- 200 a year of a lid over a drone's landing airbag. It lies flush in the spine until a latch lets go; then the filling bag must push it open about its rear edge, through 90°, and carry it off on a cord of 1.5 mm.
- Datum: the opening's rear edge, the centre line, the skins' parting level.
- Opening: 130 x 83 mm, corners of 3.2 mm; outer surface supplied. The skin behind it is 1.1 mm thick.
- A 3 mm web stands along each side, inner face 40 mm out, top edge 1.2 mm under the outer surface.
- A frame crosses 5 mm behind the opening and reaches up to the skin.
- Latch: an upright axis 121.5 mm ahead and 11.5 mm left. Its arm is 12 mm long, points right when shut, and swings 90° forward to open. The arm's underside is 48.5 mm high, and the top of the servo below it 44.5 mm.
- Load: 16 N outward as the parachute opens, half of it on the latch.
- Rain, sun and frost.

The lid must hold against 16 N yet come away without a hinge. I print it in PA12, which gives curved panel, hook and cord eye in one piece without a mould, and paint it.

At the rear a tongue, 12 mm wide and 2 mm thick, laps 4 mm under the skin. It holds that edge down while shut and slips out once the lid has swung. For the same swing the side ledges are relieved by up to 0.4 mm over their last 12 mm, or they would jam on the webs.

The hook hangs beside the latch, and its 8 mm long foot lies under the arm with 0.1 mm of play. The foot is 12 x 3 mm in section, its forward 4 mm tapering to 1.6 mm; 8 N at up to 8 mm bends it with less than 5 MPa. A ramp on the forward side lets the closing arm draw the lid home.

The eye has a 2.5 mm hole for the cord. The wall is 1.6 mm.

The part in build123d (millimetres):

```python
"""Airbag hatch. A hook catches under the latch arm from the side. Unlatched, the hatch gives way to the bag and stays tied to it.
X runs forward, Y to the left and Z up, from the aircraft's origin: the opening's rear edge lies at X = 280, the centre line at Y = 0 and the parting level at Z = 217."""

import math
from bisect import bisect
from functools import cache
from build123d import *

MID = 217  # parting plane of the body shells
BODY_WALL = 1.1
GLUE = 0.1  # bond line between a frame and a skin
BODY = [(30, 19, 20, 19, 18, 2.0, 50, 50), (60, 19, 20, 19, 18, 2.0, 120, 140), (100, 22, 24, 22, 23, 2.1, 250, 400),
        (150, 27, 31, 27, 35, 2.2, 700, 1800), (220, 35, 40, 35, 49, 2.3, 1400, 4500), (300, 44, 48, 45, 58, 2.4, 2100, 7500),
        (380, 52, 55, 55, 65, 2.5, 2500, 9000), (460, 58, 60, 59, 68, 2.5, 2600, 8500), (540, 62, 64, 55, 66, 2.5, 2500, 5000),
        (600, 64, 65, 49, 62, 2.5, 1700, 2200), (650, 65, 65, 42, 56, 2.5, 500, 800)]
SPINE_FULLNESS, CHEEK_DEPTH = 1.8, 16
FOIL = [(0, 0, 0), (0.02, 11, 9), (0.08, 22, 15), (0.2, 32, 20), (0.35, 35, 22), (0.55, 31, 20), (0.75, 21, 14), (0.9, 10, 7), (1, 1.5, 1.5)]
TE_R = FOIL[-1][1]
ROOT_X, ROOT_Y, ROOT_CHORD, SEAM_ANGLE = 239, 199, 302, 7.6  # trailing edge at the wing joint
CENTRE_SPAN, CENTRE_TE, CENTRE_LE, CENTRE_FOIL = 170, 122, 611, (1.26, 1.42)  # the wing's edges and thickness this far inboard of the joint
PLY = 3
KEEL_Y = 41.5
BAY_FRAME_X = 418
FLOOR_Z = 176
UP, DOWN = 1, -1  # the side of the parting plane
HATCHES = {"avionics": (UP, BAY_FRAME_X + PLY / 2, 609), "airbag": (UP, 280, 410), "parachute": (DOWN, 236, 451)}  # side, aft end, fore end
HATCH_GAP = 0.3
HATCH_R = 3.2
HATCH_WALL = 1.6
SKIRT = 1.5
LID_TONGUE = (6, 4, 2)
HEEL_L = 12
TETHER_X = 299
LATCH_Z = 163
LATCH_ARM = 12
LATCH_SEAT = 6
BAG_LATCH_AT = (401.5, 11.5, 261.5)


def sin(degrees):
    return math.sin(math.radians(degrees))


def cos(degrees):
    return math.cos(math.radians(degrees))


def tan(degrees):
    return math.tan(math.radians(degrees))


def spline(xs, ys):
    """The batten curve through these points, as a function."""
    h = [b - a for a, b in zip(xs, xs[1:])]
    lean, bend = [0.0], [0.0]
    for k in range(1, len(h)):
        pivot = 2 * (h[k - 1] + h[k]) - h[k - 1] * lean[-1]
        lean.append(h[k] / pivot)
        bend.append((6 * ((ys[k + 1] - ys[k]) / h[k] - (ys[k] - ys[k - 1]) / h[k - 1]) - h[k - 1] * bend[-1]) / pivot)
    bend.append(0.0)
    for k in range(len(h) - 1, 0, -1):
        bend[k] -= lean[k] * bend[k + 1]

    def value(x):
        k = min(max(bisect(xs, x) - 1, 0), len(h) - 1)
        t = (x - xs[k]) / h[k]
        return ys[k] * (1 - t) + ys[k + 1] * t - h[k] ** 2 * t * (1 - t) * ((2 - t) * bend[k] + (1 + t) * bend[k + 1]) / 6
    return value


def fair(stations, rows):
    """The row at any station, faired through a table's rows."""
    columns = [spline(stations, column) for column in zip(*rows)]
    return cache(lambda at: [column(at) for column in columns])


def curve(points):
    return Edge.make_spline([Vector(p) for p in points], parameters=list(range(len(points))))


def closed(*runs):
    """A wire of curves through each run of points, joined by straight lines."""
    edges = []
    for run, after in zip(runs, runs[1:] + runs[:1]):
        if len(run) > 1:
            edges.append(curve(run))
        if (Vector(run[-1]) - Vector(after[0])).length > 1e-6:
            edges.append(Edge.make_line(run[-1], after[0]))
    return Wire(edges)


ORDINATE = {side: spline([math.sqrt(r[0]) for r in FOIL], [r[column] for r in FOIL]) for side, column in ((UP, 1), (DOWN, 2))}
BODY_ROW = fair([r[0] for r in BODY], [r[1:] for r in BODY])


def foil(side, share, chord, thick):
    """Height of the airfoil at a share of its chord, with a round trailing edge."""
    return (thick * ORDINATE[side](math.sqrt(share)) + (1 - thick) * TE_R * share) * math.sqrt(1 - math.exp(2 * (share - 1) * chord / TE_R))


def blend(a, b, width):
    return max(a, b) + max(1 - abs(a - b) / width, 0) ** 3 * width / 6


def body_square(side, x, y):
    """The square of the body's height, below 0 beyond its edge: spine or belly, blended into the wing."""
    half, high, belly_half, deep, full, upper_blend, lower_blend = BODY_ROW(x)
    inboard = (ROOT_Y + (x - ROOT_X) * tan(SEAM_ANGLE) - y) / CENTRE_SPAN
    root_le = ROOT_X + ROOT_CHORD * cos(SEAM_ANGLE)
    te, le = ROOT_X + (CENTRE_TE - ROOT_X) * inboard, root_le + (CENTRE_LE - root_le) * inboard
    thick = 1 + (CENTRE_FOIL[side < 0] - 1) * inboard
    if x > le:
        wing = (le - x) / (le - te) * (thick * ORDINATE[side](0.01) / 0.01) ** 2
    elif x < te:
        wing = 2 * TE_R * (x - te) - (x - te) ** 2 / 2
    else:
        wing = foil(side, (le - x) / (le - te), le - te, thick) ** 2
    wing -= max(-inboard * CENTRE_SPAN - 3, 0) ** 3 / 250  # closes the loft outboard of the joint
    if side == UP:
        return blend(high ** 2 * (1 - (y / half) ** max(SPINE_FULLNESS, 4 - full)), wing, upper_blend)
    cheek = CHEEK_DEPTH ** 2 * (1 - (y / half) ** 2)
    return blend(deep ** 2 * (1 - (y / belly_half) ** full), blend(wing, cheek, min(lower_blend, 300)), lower_blend)


@cache
def body_edge(side, x):
    """Half width at which this side's surface runs out."""
    inside, outside = 0, 330
    for _ in range(36):
        y = (inside + outside) / 2
        inside, outside = (y, outside) if body_square(side, x, y) > 0 else (inside, y)
    return inside


def body_width(side, x):
    """Half width of a shell's rim: along the fuselage the lower follows the upper."""
    own = body_edge(side, x)
    return own + (body_edge(UP, x) - own) * min(max((180 - own) / 60, 0), 1)


def body_height(side, x, y):
    near = [(math.floor(x), 1 - x % 1), (math.floor(x) + 1, x % 1)]
    shift = sum(share * (body_edge(side, at) - body_width(side, at)) * (abs(y) / body_width(side, at)) ** 3 for at, share in near)
    return math.sqrt(max(body_square(side, x, abs(y) + shift), 0))


def within(height, side, x, y, depth):
    """Height of the surface that lies depth inside a skin: the lowest place of a ball that rolls on it."""
    def rest(dx, dy):
        return height(side, x + dx, y + dy) - math.sqrt(max(depth ** 2 - dx ** 2 - dy ** 2, 0))
    gx, gy = (height(side, x - 0.5, y) - height(side, x + 0.5, y)), (height(side, x, y - 0.5) - height(side, x, y + 0.5))
    steep = math.hypot(gx, gy) + 1e-9
    return min(rest(gx / steep * depth * sin(a), gy / steep * depth * sin(a)) for a in range(0, 91, 6))


UPRIGHT = Rot(90, 0, 0)  # a flat piece's Y points up
KEEL = Pos(0, KEEL_Y, MID) * UPRIGHT
ARM_RISE = FLOOR_Z - PLY - LATCH_SEAT - LATCH_Z  # of a latch arm over its servo
TETHER_EYE = Pos(TETHER_X, 0, MID + body_height(UP, TETHER_X, 0) - 3.8) * UPRIGHT
BODY_SKIN = (body_height, BODY_WALL + GLUE, Pos(0, 0, MID))


def room(skin, place, thick):
    """For a flat piece that stands in a skin: how far it may reach up or down at each X."""
    height, depth, frame = skin
    plane = Plane(frame.inverse() * place)
    faces = [plane.origin + plane.z_dir * t for t in (-thick / 2, thick / 2)]
    return cache(lambda side, s: min(within(height, side, p.X + plane.x_dir.X * s, p.Y + plane.x_dir.Y * s, depth) for p in faces))


def notch(x0, x1, y0, y1, corner=0, mode=Mode.SUBTRACT):
    with Locations(((x0 + x1) / 2, (y0 + y1) / 2)):
        RectangleRounded(abs(x1 - x0), abs(y1 - y0), corner, mode=mode) if corner else Rectangle(abs(x1 - x0), abs(y1 - y0), mode=mode)


def disc(diameter, z0, z1, bore=0, at=(0, 0), mode=Mode.ADD):
    solid = Solid.make_cylinder(diameter / 2, z1 - z0, Plane((*at, z0)))
    add(solid.cut(Solid.make_cylinder(bore / 2, z1 - z0, Plane((*at, z0)))) if bore else solid, mode=mode)


def prism(points, z0, z1, plane=Plane.XY):
    return Solid.extrude(plane.offset(z0) * Face(Wire.make_polygon(points)), plane.z_dir * (z1 - z0))


def hatch_plan(name, gap=0.0):
    _, aft, fore = HATCHES[name]
    with BuildSketch(mode=Mode.PRIVATE) as plan:
        notch(aft + 2 * gap, fore - (2 if name == "avionics" else 3) * gap, gap - KEEL_Y, KEEL_Y - gap, HATCH_R, Mode.ADD)
    return plan.sketch_local.face()


def hatch_panel(name):
    """A piece of the spine or belly, with a ledge that lies on each keel web and a skirt inside it."""
    reach, wires, (side, aft, fore) = room(BODY_SKIN, KEEL, PLY), [], HATCHES[name]
    inner, outer = KEEL_Y - PLY / 2 - 0.2, KEEL_Y + 0.3
    for k in range(9):
        x = aft + (fore - aft) * k / 8
        seat = reach(side, x) + 0.08
        top = [(x, y := outer * j / 10, MID + side * body_height(side, x, y)) for j in range(-10, 11)]
        under = [(x, y := (inner - SKIRT) * j / 10, MID + side * within(body_height, side, x, y, HATCH_WALL)) for j in range(10, -11, -1)]
        ledge = [(y, MID + side * h) for y, h in ((outer, seat), (inner, seat), (inner, seat - 3), (inner - SKIRT, seat - 3))]
        wires.append(closed(top, *([(x, y, z)] for y, z in ledge), under, *([(x, -y, z)] for y, z in ledge[::-1])))
    add(Solid.make_loft(wires))
    extrude(hatch_plan(name, HATCH_GAP), 400, dir=(0, 0, 1), mode=Mode.INTERSECT)


def crown(side, x, y=0):
    """A height within the wall of the spine or belly."""
    return MID + side * within(body_height, side, x, y, BODY_WALL / 2)


def lid(name, tongue, heel):
    """A hatch that swings off a short tongue under the shell aft; its ledges are cut back there by heel, to clear the keel webs."""
    (side, aft, _), (half, lap, thick), reach = HATCHES[name], tongue, room(BODY_SKIN, KEEL, PLY)
    root, tip = aft + 1.5, aft - lap
    near = MID + side * within(body_height, side, tip, half, BODY_WALL + 2 * GLUE)
    far = near - side * thick
    hatch_panel(name)
    add(prism([(root + 12, crown(side, root + 12, half)), (root + 3, far), (tip, far), (tip, near), (root, near), (root, crown(side, root, half))], -half, half, Plane.XZ))
    relief = [(aft, MID), (aft, MID + side * (reach(side, aft) + heel)), (aft + HEEL_L, MID + side * (reach(side, aft + HEEL_L) + 2 * GLUE)), (aft + HEEL_L, MID)]
    for way in (1, -1):
        add(prism(relief, way * (KEEL_Y - PLY / 2 - GLUE), way * 50, Plane.XZ), mode=Mode.SUBTRACT)


x, y, z = BAG_LATCH_AT
post, lip, top = y - LATCH_ARM - 3.5, z + ARM_RISE - 0.1, crown(UP, x - 6, 7)
with BuildPart() as part:
    lid("airbag", LID_TONGUE, 0.5)
    hook = [(post, top), (post, lip), (post + 8, lip), (post + 8, lip - 3), (post - 3, lip - 3), (post - 3, top)]
    add(prism(hook, x - 6, x + 6, Plane.YZ))
    add(prism([(x + 2, lip), (x + 7, lip - 1.8), (x + 7, lip)], -post - 8, -post, Plane.XZ), mode=Mode.SUBTRACT)  # the ramp for the latch arm
    with Locations(TETHER_EYE):
        disc(6.5, -1.5, 1.5, 2.5)

result = part.part
```
